We have a sheet-steel fork welded to the end of a steering column's tube, and it needs bracing across its open side. Please design the brace.

All positions run from the fork's pivot line, along the tube's axis. The fork's side walls are 3 mm thick, with inner faces 94 mm apart. At 76 mm they bend inward by 40°, with an inner radius of 3 mm, and meet the tube near 120 mm. Their edges stand 20 mm above the axis. The tube is 25 mm in diameter and starts at 96 mm. A 32 mm collar covers it from 80 to 99 mm, and washers 28 mm across turn just below the collar. Everything is mild or structural steel and gets welded, then painted.

A 400 N sideways push on the wheel, 292 mm from the pivot, bends the tube across the fork. Quantity: 20,000 a year.

At 110 mm from the pivot the sideways push still bends the tube with 400 × (292 − 110) = 73 N m. A flat plate lying in the plane of that bending ties both walls to the tube, so they can't lean over together.

It is blanked from 3 mm mild steel, like the walls' thickness, and needs no bends. It lies on top of the tube, 12.5 mm above the axis, so the walls' edges stand 4.5 mm above it and leave a corner for the weld. Its sides follow the walls with about 0.2 mm of gap, from 58 mm to where they reach the tube.

The collar stands higher than the plate's underside, so a V-shaped notch opens toward the pivot and clears both collar and washers. The notch ends in a 12 mm radius, which avoids a sharp root. About 20 mm of plate remains on the tube's crown.

CAD program (CadQuery, mm):

```python
"""Gusset. x runs from the fork's pivot line along the tube; z = 0 is the plate's underside, 12.5 mm above the tube's axis."""

from math import radians, tan
import cadquery as cq

SHEET, BEND_R = 3, 3
FORK_W = 100
WALL_X = 76
WALL_ANGLE = 40
GUSSET_X, GUSSET_END, GUSSET_APEX = 58, 121.5, 112


def both_sides(corners):
    """Corners on one side of the x axis, and their images on the other."""
    return corners + [(x, -y, r) for x, y, r in reversed(corners) if y]


def gusset_outline():
    y = FORK_W / 2 - SHEET - 0.2
    corner = WALL_X + BEND_R * tan(radians(WALL_ANGLE / 2))
    end = y - (GUSSET_END - 3 - corner) * tan(radians(WALL_ANGLE))
    return both_sides([(GUSSET_APEX, 0, 12), (GUSSET_X, y - 5, 1.5), (GUSSET_X, y, 1.5), (corner, y, BEND_R), (GUSSET_END - 3, end, 1.5), (GUSSET_END + 3, end - 1, 1.5)])


corners = gusset_outline()
part = cq.Workplane("XY").polyline([c[:2] for c in corners]).close().extrude(SHEET)
for x, y, r in corners:
    part = part.edges(cq.selectors.NearestToPointSelector((x, y, SHEET / 2))).fillet(r)

result = part
```
